A strip-wound steel core must be covered before a ring shuttle winds 199 turns of 1.5 mm enamelled wire on it. The covering keeps the wire's enamel off the steel.

- Core: 150 x 152 inside with 8 mm corner radii, 4.8 thick, 40 deep, with square strip edges all round.
- The core is closed, so nothing can be slipped over it.
- The wire is pulled tight over every edge.
- Varnish is drawn in after winding and must reach the core. The coil's ends come out at the top, 36 mm either side of the middle; the middle is free.
- At most 2 mm thick on any face, to leave room for the winding in the case.
- Must stand the heat of a winding that carries 6 A continuously in air at 50 °C.
- 6,000 pieces a year.

Since the core is a closed ring, the covering is wrapped on: cloth and polyester tape, laid all round by a shuttle taping machine. This needs no tool for the part's shape and gives an even thickness on all four faces.

It is built up to 1.2 mm, inside the 2 mm allowed. The thickness matters most at the core's edges: the bare strip has square corners that would cut the enamel, while the tape rounds them to a 1.2 mm radius for the 1.5 mm wire to bend over.

A 2 mm hole goes through the layer at the middle of the top limb, between the places where the coil's ends come out. It lets the varnish through to the steel.

CAD program (FreeCAD, mm):

```python
"""Core insulation, drawn lying flat: the core's top is toward +Y, its depth along Z, and the origin is at its centre."""

import FreeCAD as App
import Part
from FreeCAD import Vector

CORE_W, CORE_H, CORE_R, BUILD, STRIP = 150, 152, 8, 4.8, 40  # inside sizes and section
SLEEVE_T, COIL_T, WRAP_T = 1.2, 1.7, 0.6  # tape, one layer of wire, tape
WIRE = 1.5
VENT_D = 2
WOUND = SLEEVE_T + COIL_T + WRAP_T


def rounded_block(width, height, radius, half):
    """A block centred on the origin, with its four upright edges rounded."""
    block = Part.makeBox(width, height, 2 * half, Vector(-width / 2, -height / 2, -half))
    return block.makeFillet(radius, [e for e in block.Edges if e.BoundBox.ZLength > half])


def ring(cover):
    """The core with so much wound on all round it."""
    half = STRIP / 2 + cover
    outside = rounded_block(CORE_W + 2 * (BUILD + cover), CORE_H + 2 * (BUILD + cover), CORE_R + BUILD + cover, half)
    inside = rounded_block(CORE_W - 2 * cover, CORE_H - 2 * cover, CORE_R - cover, half)
    body = outside.cut(inside)
    if cover:
        rims = [e for e in body.Edges if abs(abs(e.CenterOfMass.z) - half) < 1e-4]
        body = body.makeFillet(min(cover, WIRE), rims)  # the tape rounds the strip's square edges
    return body


under = 0
thick = SLEEVE_T

part = ring(under + thick).cut(ring(under))
vent = Part.makeCylinder(VENT_D / 2, WOUND, Vector(0, CORE_H / 2 + BUILD, 0), Vector(0, 1, 0))
part = part.cut(vent)

result = part
Part.show(result)
```
